One of two halves of a toy robot's C-shaped hand. The hand is fixed to the arm and has no moving finger. Datum: the hand's centre, x away from the arm, z from the plane where the halves meet; mm.

- Arm: its end wall is hollowed to a radius of 20.5 and is 1.8 thick. An opening in it, y ±6.6 and z ±3.7, is closed round the hand when the arm's two halves are joined.
- Other half: 1.9 mm sockets at a radius of 17.6, at 78° and -42° from x.
- The opening of the C faces 18° from x.
- A child may pull the hand away from the arm with 90 N. Cement alone must not hold it.
- Drops from 850 mm.
- 200,000 a year.

The pull decides how the hand is fixed. A flat spigot passes through the arm's opening with a neck 13 mm wide and spreads to 18 mm behind the wall. The arm closes round it, so it is locked by shape. If this half took all 90 N, the spigot's head would shear over 2 × 2.0 × 3.6 mm, at 6 MPa. That is low for ABS. The head's two sides also bend, and this governs: 45 N at 1.3 mm from the neck, on 3.6 × 2.0² / 6 = 2.4 mm³, gives 24 MPa. ABS yields near 40 MPa, so the head holds.

The outside is a barrel of 20.4 mm radius, which fits the hollow in the arm with 0.1 mm to spare. A bore of 28.6 mm, set 3.8 mm toward the mouth, and a cut across the front make the C.

The half is hollow, with walls of mostly 1.8 mm, and open at the joint, so it leaves a straight-opening injection mould. It does not cool evenly: the tips of the C, which carry the pegs, are solid and over 4 mm thick, and the spigot is 3.6 mm thick. The cooling time must be set for the tips, not for the walls, and their outside may show sink marks. Two pegs of 1.8 mm line it up with the other half while the cement sets.

The part in build123d (millimetres):

```python
"""Claw peg half."""

import functools
import math
from build123d import *

SIDES = (-1, 1)
DRAFT, BOSS_DRAFT = 1, 0.6
GLUE = 0.1
ARM_WALL = 1.8
CLAW_R, CLAW_FACE_R, CLAW_HALF, CLAW_BORE, CLAW_OFFSET, CLAW_TIP, CLAW_TURN = 20.4, 17.2, 15.3, 14.3, 3.8, 11.3, 18
SPIGOT = (6.5, 9, 3.6)  # half widths of neck and head, half height
HALF_PEG = 1.8


def polar(at, length, angle):
    return (at[0] + length * math.cos(math.radians(angle)), at[1] + length * math.sin(math.radians(angle)))


def outline(points, grow=0.0):
    """A face through corners (u, v) or (u, v, radius), grown all round."""
    if sum(a[0] * b[1] - a[1] * b[0] for a, b in zip(points, [*points[1:], points[0]])) < 0:
        points = points[::-1]
    corners = []
    for k, p in enumerate(points):
        at = Vector(*p[:2])
        a, b = (at - Vector(*points[k - 1][:2])).normalized(), (Vector(*points[(k + 1) % len(points)][:2]) - at).normalized()
        turn = math.atan2(a.cross(b).Z, a.dot(b))
        out = Vector(a.Y + b.Y, -a.X - b.X).normalized()
        at += out * (grow / math.cos(turn / 2))
        r = max(p[2] + math.copysign(1, turn) * grow, 0) if len(p) > 2 else 0
        reach = r * math.tan(abs(turn) / 2)
        corners.append((at - a * reach, at - out * math.copysign(r / math.cos(turn / 2) - r, turn), at + b * reach) if r else (at,))
    edges = []
    for before, corner in zip([corners[-1], *corners], corners):
        edges.append(Edge.make_line(before[-1], corner[0]))
        if len(corner) > 1:
            edges.append(Edge.make_three_point_arc(*corner))
    return Face(Wire(edges))


def stood(body, axis, start, end):
    """A body drawn on XY, stood on the plane at start so that it rises toward end. Across X lie (y, z), across Y (x, z)."""
    way = -1 if axis == "Y" else 1
    plane = {"X": Plane.YZ, "Y": Plane.XZ, "Z": Plane.XY}[axis].offset(way * start)
    return plane * (body if (end - start) * way > 0 else body.mirror(Plane.XY))


def prism(face, axis, start, end, draft=0):
    """The face extruded from start to end, narrowing by the draft."""
    rise = Vector(0, 0, abs(end - start))
    return stood(Solid.extrude_taper(face, rise, draft) if draft else Solid.extrude(face, rise), axis, start, end)


def pin(axis, at, start, end, d, draft=0):
    """A round post or hole, d across at start, widening by the draft."""
    length = abs(end - start)
    body = Solid.make_cone(d / 2, d / 2 + length * math.tan(math.radians(draft)), length) if draft else Solid.make_cylinder(d / 2, length)
    return stood(body.rotate(Axis.Z, 37).translate((*at, 0)), axis, start, end)


def barrel(grow=0.0):
    """The claw's outer body."""
    r, edge, h = CLAW_R + grow, CLAW_FACE_R + grow, CLAW_HALF + grow
    with BuildPart() as part:
        with BuildSketch(Plane.XZ):
            with BuildLine():
                ThreePointArc((edge, -h), (r, 0), (edge, h))
                Polyline((edge, h), (0, h), (0, -h), (edge, -h))
            make_face()
            fillet(vertices().group_by(Axis.X)[-1], 3 + grow)
        revolve(axis=Axis.Z)
    return part.part


def claw_mouth(grow=0.0, tip=CLAW_TIP):
    """The bore and the cut that opens it into a C."""
    front = prism(outline([(-1, tip), (20, tip - 2), (20, 30), (-1, 30)]), "Z", -30, 30)
    return [body.rotate(Axis.Z, CLAW_TURN)
            for body in (pin("Z", (CLAW_OFFSET, 0), -1, 20, 2 * (CLAW_BORE + grow), DRAFT),
                         Plane(x_dir=(0, 0, 1), z_dir=(0, 1, 0), origin=(0, 0, 0)) * front)]


CLAW_PEGS = [polar((0, 0), 17.6, CLAW_TURN + side * 60) for side in SIDES]


def claw_half(side):
    reach = CLAW_R + ARM_WALL + 2 * GLUE  # to the back of the arm's end wall
    spigot = [(2 - CLAW_R, SPIGOT[0]), *((-math.sqrt(reach ** 2 - y ** 2), y) for y in SPIGOT[:2]), (-reach - 1, SPIGOT[1])]
    with BuildPart() as room:
        add(barrel(-ARM_WALL))
        add(claw_mouth(ARM_WALL, 7), mode=Mode.SUBTRACT)
    with BuildPart() as claw:
        add(barrel())
        add(prism(outline(spigot + [(x, -y) for x, y in reversed(spigot)]), "Z", -1, SPIGOT[2], BOSS_DRAFT))
        split(bisect_by=Plane.XY, keep=Keep.TOP)
        add(claw_mouth(), mode=Mode.SUBTRACT)
        add(room.part, mode=Mode.SUBTRACT)
        if side > 0:
            add([pin("Z", at, 0, -1.8, HALF_PEG) for at in CLAW_PEGS])
        else:
            add([pin("Z", at, 0, 5, HALF_PEG + GLUE, -BOSS_DRAFT) for at in CLAW_PEGS], mode=Mode.SUBTRACT)
            mirror(about=Plane.XY, mode=Mode.REPLACE)
    return claw.part


@functools.cache
def make_claw_peg_half():
    return claw_half(1)


result = make_claw_peg_half()
```
